At each end of a servo motor's rotor core sits a ring from which metal is removed to balance the rotor. It also keeps the magnets from moving endways.

- Shaft seat 20.04 mm, knurled; the ring must still grip at 100 °C.
- Core 32 mm across. Magnets on it reach from 16.05 to 19.4 mm radius at their middles.
- The finished rotor is 39.2 across and turns in a 40 mm bore, so the ring must stay below that.
- At the front, a shaft collar stands 3 mm from the core and the ring fills that space.
- The ring must not lead flux from one magnet's end to the next.
- Top speed 4,980 rpm. 10,000 rings a year.

Steel would short the magnets' flux at their ends, so the ring is 6061 aluminium. It is also easy to drill for balancing. A plain ring of this size is turned from bar and parted off.

The outside is 37. That covers the magnets' ends up to 18.5 radius, most of their height, and stays 1.1 inside the finished rotor's surface. At 3 thick it fills the space to the collar and weighs about 6 g. Only a small part of that is stock for correction, taken on the heavy side, since the rest must still grip the shaft and stop the magnets: a flat-bottomed hole 4 across and 2 deep removes 0.07 g and leaves 1 mm in front of the core.

The bore is 20, so the shaft grips it by 0.04. Warming by 80 K costs 20 × 11×10⁻⁶ × 80 = 0.018 of that, and about half the grip remains. All edges have a 0.3 chamfer, which leads the ring onto the knurl whichever way round it goes on.

CAD program (CadQuery, mm):

```python
"""Balance ring."""

import cadquery as cq

CORE_BORE = 20
BALANCE_D, BALANCE_T = 37, 3


def ring(outside, bore, length):
    return cq.Workplane("XY").circle(outside / 2).circle(bore / 2).extrude(length)


balance = ring(BALANCE_D, CORE_BORE, BALANCE_T).edges("%CIRCLE").chamfer(0.3)

result = balance
```
